Behind each of two bronze sliding pads on a truck's tilting fork frame, a seat is needed: 300 a year. The pad is 90 mm wide, 70 high and 8 thick, and presses back with up to 37 kN. It has four M6 threads, 70 apart across and 44 in height, for 16 mm screws from behind. The seat is carried on the front edge of an upright steel arm, 20 thick, at the pad's middle. That edge has an open window, 31 high, centred 10 below the pad's centre, in which a block pushes forward on the seat with 35 kN. A clevis 42 wide moves close behind.

The seat must back the whole pad, close the arm's window and take the block's push. A flat plate does all three: S355 flat bar, sawn to the pad's 90 × 70, drilled and welded to the arm's edge. Its 70 of height covers the window with room above and below.

Thickness is set by the wings, which stand out 35 on each side of the arm. The pad's pressure is 37,000 / 6,300 = 5.9 MPa. At the arm's edge this gives 3 × 5.9 × 35² / 10² = 216 MPa in a plate 10 thick, below the yield of 355 without counting on the bronze.

The four clearance holes are 6.6. The screw heads start 30 from the middle, so the clevis, which reaches 21, passes between them. The screws enter the pad by 6.

The model, in FreeCAD:

```python
"""Pad shoe."""

import FreeCAD as App
import Part
from FreeCAD import Vector

CLEAR = {3: 3.4, 4: 4.5, 5: 5.5, 6: 6.6, 8: 9, 10: 11, 12: 13.5, 16: 17.5}  # clearance holes


def grid(xs, ys):
    return [(x, y) for x in xs for y in ys]


def square(long, wide):
    return grid((-long / 2, long / 2), (-wide / 2, wide / 2))


PAD = (90, 70, 8)
PAD_SCREWS = square(70, 44)
SHOE_T = 10

shoe = Part.makeBox(PAD[0], PAD[1], SHOE_T, Vector(-PAD[0] / 2, -PAD[1] / 2, 0))
holes = [Part.makeCylinder(CLEAR[6] / 2, SHOE_T, Vector(x, y, 0)) for x, y in PAD_SCREWS]
shoe = shoe.cut(holes)

result = shoe
Part.show(result)
```
